A flat crank that moves a patient's wrist has to be fixed to a drive shaft. Design the piece between them. Heights are from the crank's inner face, outward.
- Shaft: 15 mm, key 5 x 5 x 16, ending at 18.5 mm. A 20 mm spacer ring stops the part at 0. An M6 screw with an 18 mm washer in the shaft's end pulls it tight.
- Crank: 6 mm thick, 48 mm across its round root, 24 mm bore, four countersunk M4 x 10 from the inner side on a 35 mm circle, at 45 degrees to its arm. The shaft's key lies opposite the arm.
- From 6 to 12 mm, a sliding grip comes in as far as a 55 mm circle about the axis. From 12 mm outward, its rolls come in as far as a 47 mm circle.
- A press-on cap with a 24 mm bore hides the screw.
- Torque 6.8 N m; the grip also bends the joint with about 7 N m.
- In view and wiped with disinfectant. 100 a year.

The crank needs a broad face against the bending, so the hub has a 52 mm flange. That is the most that still clears the 55 mm circle, with 1.5 mm all round. Away from the arm, the crank's root backs 48 mm of it. A 23.6 mm spigot, as long as the crank is thick, enters the crank's bore and meets the spacer.

It is turned from 303 bar, the keyway is broached, and it is chromed because it is in view. Bore, keyway, M4 threads and the nose under the cap are masked for the plating: 0.01 to 0.02 mm on each face would take 0.02 to 0.04 mm from a bore that has only 0.03 mm of play.

The flange is 6 mm thick, but the M4 holes are 7.6 mm deep with their drill run-out. A 42 mm step, 4 mm high, covers them, so they stay blind. It clears the grip's rolls by 2.5 mm, where a thicker 52 mm flange would hit them. Each screw sees about 97 N from the torque: 6.8 N m / (4 x 17.5 mm).

The outer nose is 24.04 mm for 3 mm of length, a light press fit for the cap. The hub is 19 mm long, 0.5 more than the shaft reaches, so the end screw clamps the hub and not the shaft.

CAD program (FreeCAD, mm):

```python
"""Hub."""

import math
import FreeCAD as App
import Part
from FreeCAD import Vector

PITCH = {2: 0.4, 3: 0.5, 4: 0.7, 5: 0.8, 6: 1, 8: 1.25, 10: 1.5, 12: 1.75}
CORE = {2: 1.6, 3: 2.5, 4: 3.3, 5: 4.2, 6: 5, 8: 6.8, 10: 8.5, 12: 10.2}
PRESS = 0.04
KEYED_PLAY = 0.03
LEAD_IN = 0.5
SHAFT_D = 15
KEY_W = 5
KEYWAY_TO = 9.8
KEYED_BORE = SHAFT_D + KEYED_PLAY
CRANK_T = 6
HUB_SPIGOT_D, HUB_D, HUB_T, HUB_STEP_D, HUB_STEP_T, HUB_NOSE, HUB_PCD = 24, 52, 6, 42, 4, 3, 35
HUB_L = CRANK_T + HUB_T + HUB_STEP_T + HUB_NOSE
Z = Vector(0, 0, 1)


def level(points, z):
    return [Vector(x, y, z) for x, y in points]


def polar(r, degrees):
    return r * math.cos(math.radians(degrees)), r * math.sin(math.radians(degrees))


def hole(shape, d, points, way, depth):
    for p in points:
        shape = shape.cut(Part.makeCylinder(d / 2, depth, p, way))
    return shape


def tapped(shape, d, points, way, depth):
    """A blind thread, with the core hole two pitches deeper."""
    shape = hole(shape, d, points, way, depth)
    return hole(shape, CORE[d], points, way, depth + 2 * PITCH[d])


def mouth(shape, d, points, way, size=LEAD_IN):
    """A 90 degree countersink or lead-in on a hole of diameter d."""
    for p in points:
        shape = shape.cut(Part.makeCone(d / 2 + size, d / 2, size, p, way))
    return shape


def half_section(*steps):
    """The half section of a round piece about z, from (diameter, z) pairs."""
    points = [Vector(d / 2, 0, z) for d, z in steps]
    return Part.Face(Part.makePolygon(points + points[:1]))


def keyed_bore(shape, length):
    shape = hole(shape, KEYED_BORE, [Vector(0, 0, 0)], Z, length)
    shape = mouth(shape, KEYED_BORE, [Vector(0, 0, 0)], Z)
    width = KEY_W + KEYED_PLAY
    return shape.cut(Part.makeBox(KEYWAY_TO, width, length, Vector(0, -width / 2, 0)))


HUB_SCREWS = [polar(HUB_PCD / 2, 45 + 90 * k) for k in range(4)]


def hub_profile():
    c, spigot, step = LEAD_IN, HUB_SPIGOT_D - 0.4, HUB_L - HUB_NOSE
    return [(spigot - 2 * c, 0), (spigot, c), (spigot, CRANK_T), (HUB_D, CRANK_T), (HUB_D, CRANK_T + HUB_T - 1), (HUB_D - 2, CRANK_T + HUB_T), (HUB_STEP_D, CRANK_T + HUB_T),
            (HUB_STEP_D, step - 1), (HUB_STEP_D - 2, step), (HUB_SPIGOT_D + PRESS, step), (HUB_SPIGOT_D + PRESS, HUB_L - c), (HUB_SPIGOT_D + PRESS - 2 * c, HUB_L)]


hub = half_section((0, 0), *hub_profile(), (0, HUB_L)).revolve(Vector(0, 0, 0), Z, 360)
hub = keyed_bore(hub, HUB_L)
hub = tapped(hub, 4, level(HUB_SCREWS, CRANK_T), Z, 6.2)

result = hub
Part.show(result)
```
